- Left side plate of a wall crawler's frame; 40 a year; salt spray.
- Datum: x from midway between the axles, z from the ground.
- Outer face: two gear housings with 106 mm round covers at x ±172, z 145. M8 bolts end in this plate at (130, 101), (214, 101), (142, 219), (202, 219), and at the same four turned 180° about (0, 145).
- Motor cable glands reach through at (96, 95) and (−96, 195).
- Inner face: magnet bridges, with M8 screws at x ±122 and ±222 and a 12 mm dowel at x ±172, all at z 81; struts, with M8 screws at x ±172, z 212.5.
- End plates at x ±234: M6 at z 68 and 205.
- Electrical box on top at z 248: M5 at x −135 and −85.
- At the front axle: 5 kN down through the dowel and 650 N m of roll.

Drives, bridges, struts, end plates and box bolt to this plate, so it is mostly a hole pattern. I cut it by laser from 12 mm 6061-T6, then drill and tap it, and ream the two dowel holes. The thickness gives the M8 drive bolts a thread of up to 1.5 diameters and leaves 3 mm on each side of the M6 threads in the ends. The dowel presses its hole with 5,000 / (12 × 12) = 35 MPa.

The openings for the gear covers are 106.4 mm, so the covers drop in with 0.2 mm all round. Bridge and strut screws are countersunk from the outer face. Their heads lie flush there, because the gear housings sit flat over some of them. The glands get 26 mm holes.

The outline rises to z 248 only under the electrical box. It reaches z 227 at the ends and 200 between x −35 and 95.

CAD program (FreeCAD, mm):

```python
"""Left spine, drawn flat: x is the brief's, with the front at -x; y is the height above the ground; z runs from the inner face (0) to the outer."""

import math
import FreeCAD as App
import Part
from FreeCAD import Vector

AXLE_X, AXLE_Z = 172, 145
DRIVE_Y = 74
SPINE_T, SPINE_LOW, SPINE_HIGH, SPINE_END = 12, 60, 227, 234
END_SCREW_Z = (68, 205)
STRUT_Z = 212.5
CENTRES = 50
CASE_T = 32
MOUNT_HOLES = [(-42, -44), (42, -44), (30, 74), (-30, 74)]
COVER_D = 106
NOSE_GLAND = 268
SPINE_Y = DRIVE_Y - CASE_T - SPINE_T  # inner faces of the spine plates
BRIDGE_SCREW_X = 50
BRIDGE_SCREW_Z = 81
BRIDGE_DOWEL = (12, 24)
BOX_X = -110
BOX_Z = 248
BOX_FEET = [(x, s * (SPINE_Y + SPINE_T / 2)) for x in (-25, 25) for s in (-1, 1)]
PITCH = {3: 0.5, 4: 0.7, 5: 0.8, 6: 1, 8: 1.25, 10: 1.5, 12: 1.75, 16: 2}
CLEAR = {4: 4.5, 5: 5.5, 6: 6.6, 8: 9, 10: 11}  # ISO 273
SINK = {5: 11.2, 6: 13.44, 8: 17.92}  # ISO 10642
POINT = math.tan(math.radians(31)) / 2  # height of a drill's point over its diameter


def outline(corners):
    """A flat shape from corners (x, y, radius)."""
    points = [Vector(x, y, 0) for x, y, _ in corners]
    arcs = []
    for i, (_, _, r) in enumerate(corners):
        p = points[i]
        u = (points[i - 1] - p).normalize()
        v = (points[(i + 1) % len(points)] - p).normalize()
        half = u.getAngle(v) / 2
        reach = r / math.tan(half)
        middle = p + (u + v).normalize() * (r / math.sin(half) - r)
        arcs.append((p + u * reach, middle, p + v * reach))
    edges = []
    for i, (start, middle, end) in enumerate(arcs):
        edges.append(Part.LineSegment(arcs[i - 1][2], start).toShape())
        edges.append(Part.Arc(start, middle, end).toShape())
    return Part.Face(Part.Wire(edges))


def facing(at, way):
    """The place at a point whose z axis points that way."""
    return App.Placement(Vector(*at), App.Rotation(Vector(0, 0, 1), Vector(*way)))


def holes(places, d, depth, core=None, core_depth=None, sink=0):
    """Drilled holes that run down the z axis of each place: d to depth, then the tap's core to core_depth; sink is a 90 degree countersink."""
    last, end = core or d, core_depth or depth
    wall = [(last, -end), *([(core, -depth), (d, -depth)] if core else []), *([(d, (d - sink) / 2), (sink, 0)] if sink else [(d, 0)])]
    tip = Vector(0, 0, -end - last * POINT)
    profile = [tip, *[Vector(across / 2, 0, z) for across, z in wall], Vector(0, 0, 0), tip]
    drill = Part.Face(Part.makePolygon(profile)).revolve(Vector(0, 0, 0), Vector(0, 0, 1), 360)
    return [drill.transformed(place.toMatrix()) for place in places]


def tapped(places, d, depth):
    """Blind threads: drilled three pitches deeper than they are tapped."""
    return holes(places, d, depth, tap_drill(d), depth + 3 * PITCH[d])


def tap_drill(d):
    return round(d - PITCH[d] + 0.01, 1)


def on(z, points):
    return [facing((x, y, z), (0, 0, 1)) for x, y in points]


SPINE_THREADS = [(s * (AXLE_X + x), AXLE_Z + s * y) for s in (-1, 1) for x, y in MOUNT_HOLES]
SPINE_SINKS = [(s * AXLE_X + x, z) for s in (-1, 1) for x, z in ((-BRIDGE_SCREW_X, BRIDGE_SCREW_Z), (BRIDGE_SCREW_X, BRIDGE_SCREW_Z), (0, STRUT_Z))]
SPINE_DOWELS = [(s * AXLE_X, BRIDGE_SCREW_Z) for s in (-1, 1)]
SPINE_END_HOLES = [facing((s * SPINE_END, z, SPINE_T / 2), (s, 0, 0)) for s in (-1, 1) for z in END_SCREW_Z]
SPINE_TOP_HOLES = [facing((BOX_X + x, BOX_Z, SPINE_T / 2), (0, 1, 0)) for x, _ in BOX_FEET[::2]]
SPINE_TAP = 14

corners = [(-SPINE_END, SPINE_LOW, 4), (SPINE_END, SPINE_LOW, 4), (SPINE_END, SPINE_HIGH, 8), (125, SPINE_HIGH, 20), (95, 200, 20), (-35, 200, 20), (BOX_X + 42, BOX_Z, 6),
           (BOX_X - 42, BOX_Z, 6), (BOX_X - 60, SPINE_HIGH, 12), (-SPINE_END, SPINE_HIGH, 8)]

plate = outline(corners).extrude(Vector(0, 0, SPINE_T))
for s in (-1, 1):
    plate = plate.cut(Part.makeCylinder(COVER_D / 2 + 0.2, SPINE_T + 2, Vector(s * AXLE_X, AXLE_Z, -1)))
    # the motors' glands reach through
    plate = plate.cut(Part.makeCylinder(13, SPINE_T + 2, Vector(s * (NOSE_GLAND - AXLE_X), AXLE_Z - s * CENTRES, -1)))

plate = plate.cut(holes(on(SPINE_T, SPINE_THREADS), 8, SPINE_T) + holes(on(SPINE_T, SPINE_DOWELS), BRIDGE_DOWEL[0], SPINE_T))
plate = plate.cut(holes(on(SPINE_T, SPINE_SINKS), CLEAR[8], SPINE_T, sink=SINK[8]))
plate = plate.cut(tapped(SPINE_END_HOLES, 6, SPINE_TAP) + tapped(SPINE_TOP_HOLES, 5, SPINE_TAP))

result = plate
Part.show(result)
```
